A 4 mm sensor cable leaves the forearm of a worn robot arm and can snag; this piece must take its pull before it reaches the solder joints. It sits on the inner face of a metal arc, 57 mm in radius and 10 mm high, which offers two M3 threads 12 mm apart at mid-height and 10 mm deep, with the cable running straight across the arc's height between them. A breakaway plug further along parts at 40 N, so the cable must not slip below that. Another part slides past, leaving 9 mm inside the arc's face for everything, screw heads included. Five are needed a year.

A small saddle does the job: the cable lies in a groove and two screws pull it against the arc. The groove is 4 mm wide but only 3.3 mm deep, so the cable is squeezed by 0.7 mm over the full 10 mm height. Whether that holds 40 N depends on the cable's jacket and has to be tested.

The block is 20 mm wide and 6 mm thick, which leaves 2.7 mm behind the groove. With 1.65 mm button heads it stands 7.65 mm inside the arc, within the 9 mm allowed. Its grooved face follows the 57 mm radius, so it beds down beside the groove and the squeeze cannot be overdone.

It is solid PLA, printed with the groove upright. The thin back then bends along the layers when the screws are tightened.

The model, in FreeCAD:

```python
"""Cord grip."""

import math

import FreeCAD as App
import Part
from FreeCAD import Vector

CLEAR = {2: 2.4, 2.5: 2.9, 3: 3.4, 4: 4.5, 5: 5.5, 6: 6.6}  # clearance holes
ARC_IN = 57
ARC_T = 10
LEAD_D = 4
GRIP_SIZE = (20, 6)
GRIP_SCREWS = 12
GRIP_SQUEEZE = 0.7


def on_arc(x):
    """The point at x on the low side of the arc's inner radius."""
    return Vector(x, -math.sqrt(ARC_IN**2 - x**2), 0)


wide, thick = GRIP_SIZE
# the origin is the centre of the arc's radius, level with the arc's top face
half = wide / 2
top = thick - ARC_IN
lead_r = LEAD_D / 2
slot_top = -ARC_IN + LEAD_D - GRIP_SQUEEZE
slot_left = Vector(-lead_r, slot_top - lead_r, 0)
slot_right = Vector(lead_r, slot_top - lead_r, 0)
middle = (half + lead_r) / 2

profile = Part.Wire([
    Part.LineSegment(Vector(-half, top, 0), on_arc(-half)).toShape(),
    Part.Arc(on_arc(-half), on_arc(-middle), on_arc(-lead_r)).toShape(),
    Part.LineSegment(on_arc(-lead_r), slot_left).toShape(),
    Part.Arc(slot_left, Vector(0, slot_top, 0), slot_right).toShape(),
    Part.LineSegment(slot_right, on_arc(lead_r)).toShape(),
    Part.Arc(on_arc(lead_r), on_arc(middle), on_arc(half)).toShape(),
    Part.LineSegment(on_arc(half), Vector(half, top, 0)).toShape(),
    Part.LineSegment(Vector(half, top, 0), Vector(-half, top, 0)).toShape(),
])
grip = Part.Face(profile).extrude(Vector(0, 0, -ARC_T))

for side in (-1, 1):
    place = Vector(side * GRIP_SCREWS / 2, top, -ARC_T / 2)
    grip = grip.cut(Part.makeCylinder(CLEAR[3] / 2, thick, place, Vector(0, -1, 0)))

result = grip
Part.show(result)
```
